Needed: 200,000 compound gears a year for the fast end of a micro servo's train, greased and indoors. The gear spins at up to 11,200 rpm with a 4.8 V supply and 14,000 with 6 V, on a fixed 0.6 mm steel pin. Measured from the 1.5 mm wide thrust face below it, the next gear on the pin starts at 1.88 and needs a thrust face to run on. The motor's pinion stands 3.8 mm away, with 9 teeth, 2.25 mm over tips, from -0.07 to 1.63. On the opposite side, 4.2 mm away, a 32-tooth wheel of 6.7 mm over tips spans 0.88 to 1.63. All teeth are module 0.2 at 25°. The steps are 3.22:1 in and 3.2:1 out, and at stall the gear carries 1.9 N·mm at 4.8 V and 2.4 at 6 V.

Speed matters more than load here. At stall on 6 V the pinion's teeth carry 2.4 / 1.0 = 2.4 N and bear about 29 MPa, under two thirds of the 45 that damp nylon stands, so I use unfilled PA6. It runs quietly and has no glass to wear the pin.

The steps give a 29-tooth wheel and a 10-tooth pinion, moulded as one. The wheel is 0.6 mm wide and passes 0.25 mm under the 32-tooth wheel that overlaps it. The pinion above is 1.12 mm long, more than its mate's width, so end float never shortens the contact.

A raised ring, 1.5 mm across and 0.1 high, tops the pinion. The next gear runs on it and stays off the tooth ends. Overall height is 1.82 mm, which leaves 0.03 mm of float at each end. The bore is 0.62 mm, with a lead-in at the bottom for the pin. The gate breaks off in a dimple 0.12 mm deep in the wheel's underside.

The part in FreeCAD (millimetres):

```python
"""First gear. Origin on the wheel's underside, 0.03 above the thrust face below it."""

import math
import FreeCAD as App
import Part
from FreeCAD import Vector

BODY_H = 16.3
WALL = 0.6
TURRET_TOP = 19.1
RUN = 0.02
LEAD_IN = 0.1
END_FLOAT = 0.03  # at each thrust face
PAD_H, PAD_D = 0.1, 1.5  # raised thrust faces, which keep the ends of the teeth clear
GATE_D, GATE_DEPTH, GATE_X = 0.8, 0.12, -1.7  # dimple in which a gear's gate breaks off, clear of the thrust face below; the weld line runs into the tooth opposite
MOTOR_L = 10
MOTOR_FOOT = 0.65
DECK_TOP = MOTOR_FOOT + MOTOR_L


class Mesh:
    def __init__(self, module, centres, teeth, shifts, tips, backlash):
        self.module = module
        self.centres = centres
        self.teeth = teeth
        self.shifts = shifts
        self.tips = tips
        self.backlash = backlash


MESHES = (
    Mesh(0.2, 3.8, (9, 29), (0.2, -0.2), (2.25, 6.1), 0.03),
    Mesh(0.2, 4.2, (10, 32), (0.2, -0.2), (2.45, 6.7), 0.03),
    Mesh(0.2, 4.2, (10, 32), (0.2, -0.2), (2.45, 6.7), 0.02),
    Mesh(0.25, 4.2, (9, 25), (0.1, -0.3), (2.75, 6.55), 0.02),
    Mesh(0.3, 4.3, (8, 20), (0.4, -0.05), (3.15, 6.65), 0.02),
)
PINION, WHEEL = 0, 1
PRESSURE_ANGLE = 25
TIP_CLEARANCE, ROOT_ROUND = 0.15, 0.3  # in modules
WHEEL_FACES = (0.6, 0.75, 0.75, 1.5)
WHEEL_GAP = 0.25
TOOTH_CHAMFER = 0.08
COVER_CEILING, TURRET_CEILING = BODY_H - WALL, TURRET_TOP - WALL
GEAR_Z = [DECK_TOP + (k + 1) * WHEEL_GAP + sum(WHEEL_FACES[:k]) for k in range(4)]
GEAR_H = [top - END_FLOAT - PAD_H - z for z, top in zip(GEAR_Z, (GEAR_Z[2], GEAR_Z[3], COVER_CEILING, TURRET_CEILING))]
PIN_A_D = 0.8
PIN_B_D = 0.6
GEAR_PINS = (PIN_B_D, PIN_A_D, PIN_B_D, PIN_A_D)


def polar(radius, angle):
    return Vector(radius * math.cos(math.radians(angle)), radius * math.sin(math.radians(angle)), 0)


def toothed(mesh, which):
    """Involute outline of a mesh's pinion or wheel, with rounded roots and one tooth on +x."""
    module, teeth, shift = mesh.module, mesh.teeth[which], mesh.shifts[which]
    pitch_r = module * teeth / 2
    base_r = pitch_r * math.cos(math.radians(PRESSURE_ANGLE))
    tip_r, root_r = mesh.tips[which] / 2, mesh.centres - mesh.tips[1 - which] / 2 - module * TIP_CLEARANCE
    foot_r = root_r + ROOT_ROUND * module
    start_r = max(base_r, foot_r)

    def involute(r):
        angle = math.acos(min(base_r / r, 1))
        return math.tan(angle) - angle

    def half(r):
        thickness = math.pi / 2 + 2 * shift * math.tan(math.radians(PRESSURE_ANGLE)) - mesh.backlash / module / 2
        return math.degrees(thickness / teeth + involute(pitch_r) - involute(r))

    radii = [start_r + (tip_r - start_r) * (k / 4) ** 1.5 for k in range(5)]
    step = 360 / teeth

    def flank(at, side):
        """Edges of one side of a tooth, from its foot to its tip."""
        edges = []
        if start_r > foot_r:
            edges.append(Part.LineSegment(polar(foot_r, at + side * half(start_r)), polar(start_r, at + side * half(start_r))).toShape())
        curve = Part.BSplineCurve()
        curve.interpolate([polar(r, at + side * half(r)) for r in radii])
        edges.append(curve.toShape())
        return edges

    outline = []
    for at in (k * step for k in range(teeth)):
        outline += flank(at, -1)
        outline.append(Part.Arc(polar(tip_r, at - half(tip_r)), polar(tip_r, at), polar(tip_r, at + half(tip_r))).toShape())
        outline += reversed(flank(at, 1))
        outline.append(Part.Arc(polar(foot_r, at + half(start_r)), polar(root_r, at + step / 2), polar(foot_r, at + step - half(start_r))).toShape())
    return Part.Face(Part.Wire(outline))


def toothed_blank(mesh, which, z, face):
    """A mesh's pinion or wheel from z upward; the upper ends of its teeth are chamfered, so that the next gear slides into mesh."""
    blank = Part.makeCylinder(mesh.tips[which] / 2 + TOOTH_CHAMFER, face)
    blank = blank.makeChamfer(2 * TOOTH_CHAMFER, [e for e in blank.Edges if e.CenterOfMass.z > face - 1e-4])
    blank.rotate(Vector(0, 0, 0), Vector(0, 0, 1), 180 / mesh.teeth[which])  # the seam lies between two teeth
    gear = blank.common(toothed(mesh, which).extrude(Vector(0, 0, face)))
    return gear.translated(Vector(0, 0, z))


k = 0

bore = GEAR_PINS[k] + RUN
gear = toothed_blank(MESHES[k], WHEEL, 0, WHEEL_FACES[k])
gear = gear.fuse(toothed_blank(MESHES[k + 1], PINION, WHEEL_FACES[k], GEAR_H[k] - WHEEL_FACES[k]))
if k < 2:  # the next gear on its pin runs on this thrust face
    gear = gear.fuse(Part.makeCylinder(PAD_D / 2, PAD_H, Vector(0, 0, GEAR_H[k])))
gear = gear.removeSplitter()
gear = gear.cut(Part.makeCylinder(bore / 2, GEAR_H[k] + PAD_H))
gear = gear.cut(Part.makeCone(bore / 2 + LEAD_IN, bore / 2, LEAD_IN))
gear = gear.cut(Part.makeCone(GATE_D / 2, GATE_D / 2 - GATE_DEPTH, GATE_DEPTH, Vector(GATE_X, 0, 0)))

result = gear
Part.show(result)
```
